Idler between a small motor and the next shaft in a robot's wheel gearbox. Two per robot, so 40,000 a year.

It turns at 1,350 rpm on a fixed 2 mm steel pin. Heights are from the case's inner floor; the opposite wall is at 10.3 mm.
- On one side, 13 mm away: the motor's PA6 pinion, 12 teeth, module 0.5, shifted out by 0.3 module, from 0.2 to 5.0.
- On the other side, 18 mm away: a PA6 wheel, 48 teeth, module 0.6, shifted in by 0.3 module, from 6.0 to 9.6.
- A case screw boss, 4.6 mm across, stands 13 mm from the pin on either side, up to height 5.8.

Pressure angle 20°. With the robot's wheel blocked, this gear passes on about 0.027 N m. The box is closed. It should run quietly without upkeep.

The distances settle the teeth: 13 mm at module 0.5 makes 52 teeth in all, so 40 here; 18 mm at module 0.6 makes 60, so 12 here. Both gears are moulded as one piece in acetal, which slides well on a steel pin and runs against PA6 on both sides.

The small gear is shifted out by 0.3 module, which thickens its roots. Blocked, it carries 27 / 3.6 = 7.5 N on 3.6 mm of face, about 12 MPa at the tooth root.

The large gear is 3.5 mm wide and 20.7 mm across, which just clears the screw bosses. A recess 1.6 mm deep thins its web so that it shrinks evenly.

The 5.2 mm hub is 10.1 mm long and leaves 0.2 mm of end play. The mould's gate is on a shoulder 0.6 mm below the thrust face, where its scar can't rub.

CAD program (FreeCAD, mm):

```python
"""First idler. Z is measured from the motor's face; the case's inner floor is at 2.6."""

from math import acos, cos, degrees, pi, radians, sin, tan
import FreeCAD as App
import Part
from FreeCAD import Vector

WHEEL_STAGES = [(0.7, 54, 12), (0.6, 48, 12), (0.5, 40, 12)]  # module, wheel, pinion; from the axle
CASE_FLOOR = 2.6
DOME = 12.9
SHIFT, BACKLASH = 0.3, 0.12  # in modules
IDLER_HUB, IDLER_SHOULDER, GATE_SINK = 1.6, 3.1, 0.6  # from the pin; the gate's vestige stands on the shoulder, sunk below the thrust face
WHEEL_IDLER_ENDS, WHEEL_IDLER_PIN = (CASE_FLOOR + 0.1, DOME - 0.1), 2


def polar(r, angle):
    return Vector(r * cos(radians(angle)), r * sin(radians(angle)), 0)


def bore(d, z0, z1, lead):
    """A straight hole, with a lead-in chamfer at z0."""
    hole = Part.makeCylinder(d / 2, z1 - z0, Vector(0, 0, z0))
    mouth = Part.makeCone(d / 2 + lead, d / 2, lead, Vector(0, 0, z0))
    return hole.fuse(mouth)


def teeth(module, count, pinion):
    """An involute spur gear, 20 degrees, with a tooth on +X. Pinions are shifted out and wheels in."""
    shift, pressure = SHIFT if pinion else -SHIFT, radians(20)
    pitch = module * count / 2
    base, tip, root = pitch * cos(pressure), pitch + module * (0.95 + shift), pitch - module * (1.25 - shift)
    involute = lambda a: tan(a) - a
    half = lambda r: degrees((pi / 2 + 2 * shift * tan(pressure) - BACKLASH) / count + involute(pressure) - involute(acos(min(base / r, 1))))
    start, step, edges = max(base, root), 360 / count, []
    middle = 0.6 * start + 0.4 * tip
    for k in range(count):
        at = lambda r, way: polar(r, k * step + way * half(r))
        if start > root:
            edges.append(Part.LineSegment(at(root, -1), at(start, -1)).toShape())
        edges.append(Part.Arc(at(start, -1), at(middle, -1), at(tip, -1)).toShape())
        edges.append(Part.LineSegment(at(tip, -1), at(tip, 1)).toShape())
        edges.append(Part.Arc(at(tip, 1), at(middle, 1), at(start, 1)).toShape())
        if start > root:
            edges.append(Part.LineSegment(at(start, 1), at(root, 1)).toShape())
        edges.append(Part.LineSegment(at(root, 1), polar(root, (k + 1) * step - half(root))).toShape())
    return Part.Face(Part.Wire(edges))


def gear(stage, pinion, z0, z1):
    """A stage's pinion or wheel. In a row along X a wheel's tooth points into a pinion's gap."""
    module, wheel_teeth, pinion_teeth = stage
    sketch = teeth(module, pinion_teeth if pinion else wheel_teeth, pinion)
    if pinion:
        sketch.rotate(Vector(0, 0, 0), Vector(0, 0, 1), 180 / pinion_teeth)
    sketch.translate(Vector(0, 0, z0))
    return sketch.extrude(Vector(0, 0, z1 - z0))


def web_recess(r0, r1, z0, z1):
    outside = Part.makeCone(r1, r1 - 0.1, z1 - z0, Vector(0, 0, z0))
    inside = Part.makeCone(r0, r0 + 0.1, z1 - z0, Vector(0, 0, z0))
    return outside.cut(inside)


def idler(wheel, wheel_z, pinion, pinion_z, ends, pin):
    root = wheel[0] * (wheel[1] / 2 - 1.6)
    hub = Part.makeCylinder(pin / 2 + IDLER_HUB, ends[1] - ends[0], Vector(0, 0, ends[0]))
    pair = gear(wheel, False, *wheel_z).multiFuse([gear(pinion, True, *pinion_z), hub]).removeSplitter()
    pair = pair.cut(web_recess(pin / 2 + IDLER_SHOULDER, root - 1.6, wheel_z[0], wheel_z[0] + 1.6))
    pair = pair.cut(bore(pin + 0.1, ends[0], ends[1], lead=0.3))
    return pair.removeSplitter()


result = idler(WHEEL_STAGES[2], (WHEEL_IDLER_ENDS[0] + GATE_SINK, 6.8), WHEEL_STAGES[1], (6.8, 12.5), WHEEL_IDLER_ENDS, WHEEL_IDLER_PIN)
Part.show(result)
```
